- Bearing between a towing yoke's arm and its fixed pivot pin, one at each side of a towed vehicle.
- Measured outward from the hull's side plate: arm from 12 to 34, with a 22 mm eye; underside of the pin's head at 35.
- Pin: 15.95 mm, stainless steel, fixed in the hull.
- Radial load 2.5 kN, 5 kN in a snatch. The arm swings slowly as the cable's angle changes, and turns 173° when folded back on deck.
- Under load the arm is also drawn inward with 0.6 kN (1.2 in a snatch). It must then rest on the polyethylene plate after moving no more than about 0.6 mm, because the yoke's strength counts on that support.
- Sea water is the only lubricant.
- 24 a year, changed as a wear part.

Two jobs meet here: a bearing, and a prop for the arm. One turned piece of acetal does both, since it runs on water and slides on the plate without scoring it.

The sleeve is 22.06 in the 22 eye, a light press, with a 16.2 bore for free running. In a snatch it carries 5,000 / (16 × 22) = 14 MPa, which acetal bears for moments at this slow swing.

Inboard it widens to a 30 mm boss that fills the space to the hull and stops 0.5 short of it. The arm turns freely when slack, and is propped as soon as the cable pulls. Between its lead-ins the boss's face has about 460 mm², so 0.6 kN presses the polyethylene with 1.3 MPa; a narrower boss would dig in sooner.

The outer end stands 0.2 proud of the arm, so the pin's head rubs on plastic and never on steel. 0.8 of float remains under the head.

The part in CadQuery (millimetres):

```python
"""Pivot bush. Its boss props the arm on the hull's side plate; z runs outward from the plate's outer face."""

import cadquery as cq

HALF_INSIDE = 215
PLATE_T = 20
HALF_OUTSIDE = HALF_INSIDE + PLATE_T
PIN_D = 16
ARM_T = 22
ARM_OUT = 269
EYE_D = 22
BOSS_D = 30

ARM_IN = ARM_OUT - ARM_T - HALF_OUTSIDE
START = 0.5
LEAD_IN = 0.3

result = (
    cq.Workplane("XY", origin=(0, 0, START))
    .circle(BOSS_D / 2)
    .extrude(ARM_IN - START)
    .faces(">Z")
    .edges()
    .chamfer(LEAD_IN)
    .faces(">Z")
    .workplane()
    .circle((EYE_D + 0.06) / 2)
    .extrude(ARM_T + 0.2)
    .faces(">Z")
    .workplane()
    .hole(PIN_D + 0.2)
    .faces("<Z or >Z")
    .edges()
    .chamfer(LEAD_IN)
)
```
